Design the rotor for the second stage of a vane pump running at 3,440 rpm. Datum: shaft axis at the rear face of its chamber.
1. The chamber is 52 mm across and 14 mm long, its centre 5 mm below the shaft. The rotor must nearly touch it at the top, with a 0.05 mm gap.
2. Two opposed vanes, 3.9 mm thick, slide through the rotor with a spring between them.
3. It runs in 17 mm bores: 9 mm of length is free behind the chamber, and 8 mm in front. Both bores are chamfered 0.5 mm where they meet the chamber.
4. The first rotor drives it from behind through a slot 4 mm wide, inside a ring of 14 mm bore, from 9 to 16 mm behind the datum. Peak torque is 2.1 N m.
5. An oil hole of 3 mm meets the rear journal 4.5 mm behind the datum. Each turn should carry about 5 mm³ from it to a groove along the top of that bore, which runs from the chamber to 6 mm behind it.
6. 20,000 a year.

The gap fixes the drum: 52 − 2 x 5 − 2 x 0.05 = 41.9 mm. It is 13.96 mm long, which leaves 0.04 mm of end play. Journals are 16.96 mm. Grinding leaves a radius where they meet the drum; kept under 0.5 mm, it clears the bores' chamfers.

The vanes rub in the slot and the journals run on oil alone, so the rotor is 42CrMo4, turned, hardened and ground. The 4 mm slot runs right across the drum and out through the front journal. Being open at that end, it can be cut and ground straight through. It stops 0.3 mm behind the drum, so the rear journal stays whole.

The drive is a tang 3.9 mm thick, 13.6 mm wide and 6.5 mm long, which passes inside the ring. At 2.1 N m its torsional stress is about 2100 / (0.27 x 13.6 x 3.9²) = 38 MPa, low for this steel.

A pocket 3 mm across and 0.8 mm deep in the rear journal holds the 5 mm³ of oil.

The model, in build123d:

```python
"""Second rotor."""

from build123d import *

BRACKET_L = 58
STACK = [16, 30, 16, 14, 12]  # drive plate, first stator, middle plate, second stator, end plate
LEVEL = [sum(STACK[:k]) for k in range(6)]
BORE, OFFSET, JOURNAL, PLAY, SEAL_GAP = 52, 5, 17, 0.04, 0.05
ROTOR_D = BORE - 2 * OFFSET - 2 * SEAL_GAP
RING_BORE = 14
RING_FIT = 0.03
TANG_D = 13.6
FEED_ZS = (3.7, 11.5)
FEED_D = 3
POCKET_DEPTH = 0.8
POCKET = JOURNAL / 2, 0, FEED_ZS[1] - STACK[2]
SLOT = 4
SLOT_FLOOR = -0.3
VANE_PLAY = 0.1
STUB = 7
TANG = 6.5
VANE_T = SLOT - VANE_PLAY
SHAFT_D = 11
SHAFT_L = 23
HUB_L = 11
HUB_GAP = 13
SHAFT_END = SHAFT_L + HUB_GAP - BRACKET_L  # of the pump
UP = (Align.CENTER, Align.CENTER, Align.MIN)
CUT = Mode.SUBTRACT


def outline(points, radius=0, plane=Plane.XY):
    anticlockwise = sum(a[0] * b[1] - a[1] * b[0] for a, b in zip(points, [*points[1:], points[0]])) > 0
    with BuildSketch(plane) as shape:
        Polygon(*points[::1 if anticlockwise else -1], align=None)
        if radius:
            fillet(shape.vertices(), radius)
    return shape.sketch


def turned(profile, mode=Mode.ADD):
    revolve(outline(profile, plane=Plane.XZ), Axis.Z, mode=mode)


def pad(x0, x1, y0, y1, z, height, radius=0, draft=0, mode=Mode.ADD):
    extrude(outline([(x0, y0), (x1, y0), (x1, y1), (x0, y1)], radius, Plane.XY.offset(z)), height, taper=draft, mode=mode)


def holes(places, d, depth, way=(0, 0, -1)):
    with Locations(*[Plane(Vector(p), z_dir=way) for p in places]):
        Cylinder(d / 2, depth, align=UP, mode=CUT)


def rotor_ends(k, stock=0):
    """The rear and the front half of a rotor, as (r, z) from each tip to the drum's rim; z = 0 is the stator's rear face."""
    r, drum, rear, front = (JOURNAL - PLAY) / 2 + stock, ROTOR_D / 2 + stock, PLAY / 2 - stock, STACK[k] - PLAY / 2 + stock
    nose = STACK[k] + STUB
    if k == 1:
        tip, seat, stub = SHAFT_END - LEVEL[1], SHAFT_D / 2 + stock, (RING_BORE + RING_FIT) / 2 + stock
        tail = [(seat - 0.5, tip), (seat, tip + 0.5), (seat, tip + HUB_L), (r - 1, tip + HUB_L), (r, tip + HUB_L + 2.5)]
    else:
        tip, seat, stub = STUB + 0.3 - TANG - STACK[2], TANG_D / 2 + stock, r
        tail = [(seat - 0.5, tip), (seat, tip + 0.5), (seat, tip + TANG), (r - 0.3, tip + TANG), (r, tip + TANG + 0.3)]
    return [*tail, (r, rear), (drum, rear)], [(stub - 0.5, nose), (stub, nose - 0.5), (stub, front), (drum, front)]


def slotted_rotor(k):
    rear, front = rotor_ends(k)
    turned([(0, rear[0][1]), *rear, *front[::-1], (0, front[0][1])])
    pad(-SLOT / 2, SLOT / 2, -BORE, BORE, SLOT_FLOOR, BORE, mode=CUT)


with BuildPart() as rotor:
    slotted_rotor(3)
    for side in (-1, 1):  # the tang enters the first rotor's slot
        pad(side * VANE_T / 2, side * JOURNAL, -JOURNAL, JOURNAL, rotor_ends(3)[0][0][1], TANG, mode=CUT)
    holes([POCKET], FEED_D, POCKET_DEPTH, (-1, 0, 0))

result = rotor.part
```
